- This shaft takes torque from a hollow gearbox to a robot's drive wheel and carries the wheel.
- Positions run from its inner end:
  - gearbox: bore 28 H7 up to 37, keyway for an 8 × 7 key; the shaft must slide in by hand, as a push would damage the gearbox's bearings
  - two 6006 bearings, bore 30, from 43 to 69
  - loose spacer from 69 to 75
  - wheel boss, bore 28 H7, from 75 to 101, keyway for an 8 × 7 key, held by an end washer and an M10 bolt
- Torque 43 N m rated, 100 peak, reversing. Wheel load 980 N at 76.
- Wheel and shaft are joined on the bench and leave the robot as one.
- Two per robot, 2,000 a year.

Each seat gets its own fit. The gearbox end is 28 g6 and slides in by hand. The wheel seat is 28 r6 and is pressed on the bench, so reversing torque can't work the wheel loose. The bearing seat between them is 30 k5.

A collar 38 across, from 38 to 43, stops the bearings; spacer, wheel and end bolt clamp them against it. The shaft ends at 100.5, half a millimetre inside the boss, so the washer presses on the wheel and not on the shaft.

The gearbox key is 32 long. At 43 N m it bears 43/0.014/(32 × 3) = 32 MPa, and 74 at the peak. Both keyways are 4 deep and run out at the ends, so square-ended keys use their full length and one set-up mills both.

C45 is turned from both ends and the three seats are ground. The outer end is tapped M10, 20 deep.

The model, in OpenSCAD:

```openscad
// Wheel shaft.

$fn = 96;

PITCH = 1.5;  // M10
WHEEL_BEARING = [30, 55, 13];
SHAFT_END_D = 28;
STUB_L = 38;
SHAFT_COLLAR = [38, 5];
SHAFT_L = 100.5;
WHEEL_KEY = [8, 7, 25, 88];
DRIVE_KEY = [8, 7, 32, 17];
KEY_FLOOR = 10;
eps = 0.01;

// A solid of revolution about z through [diameter, z] points.
module turned(profile) {
    rotate_extrude()
        polygon([for (p = profile) [p[0] / 2, p[1]]]);
}

// A tapped blind hole down from z = 0: thread at the major diameter, then the core hole and its point.
module blind(thread, length) {
    core = thread - PITCH;
    deep = length + 3 * PITCH;
    turned([
        [0, eps], [thread, eps], [thread, -length], [core, -length],
        [core, 0.182 * core - deep], [0, -deep]
    ]);
}

// A round-ended keyway between the heights z0 and z1 of its end centres.
module keyway(z0, z1) {
    hull()
        for (z = [z0, z1])
            translate([KEY_FLOOR, 0, z])
                rotate([0, 90, 0])
                    cylinder(d = WHEEL_KEY[0], h = 10);
}

// Stub in the gearbox (g6), bearing seat (k5) and wheel seat (r6).
stub = SHAFT_END_D - 0.015;
journal = WHEEL_BEARING[0] + 0.01;
seat = SHAFT_END_D + 0.03;

COLLAR_END = STUB_L + SHAFT_COLLAR[1];
JOURNAL_END = COLLAR_END + 2 * WHEEL_BEARING[2] - 0.5;
KEYWAYS = [  // the centres of their round ends: both run out at the shaft's ends
    [-2, DRIVE_KEY[3] + DRIVE_KEY[2] / 2],
    [WHEEL_KEY[3] - WHEEL_KEY[2] / 2, SHAFT_L + 2]
];

inner = [
    [0, 0], [stub - 2, 0], [stub, 1], [stub, STUB_L],
    [SHAFT_COLLAR[0], STUB_L], [SHAFT_COLLAR[0], COLLAR_END]
];
outer = [
    [journal, COLLAR_END], [journal, JOURNAL_END - 1], [seat, JOURNAL_END],
    [seat, SHAFT_L - 1], [seat - 2, SHAFT_L], [0, SHAFT_L]
];

difference() {
    turned(concat(inner, outer));
    translate([0, 0, SHAFT_L])
        blind(10, 20);
    for (k = KEYWAYS)
        keyway(k[0], k[1]);
}
```
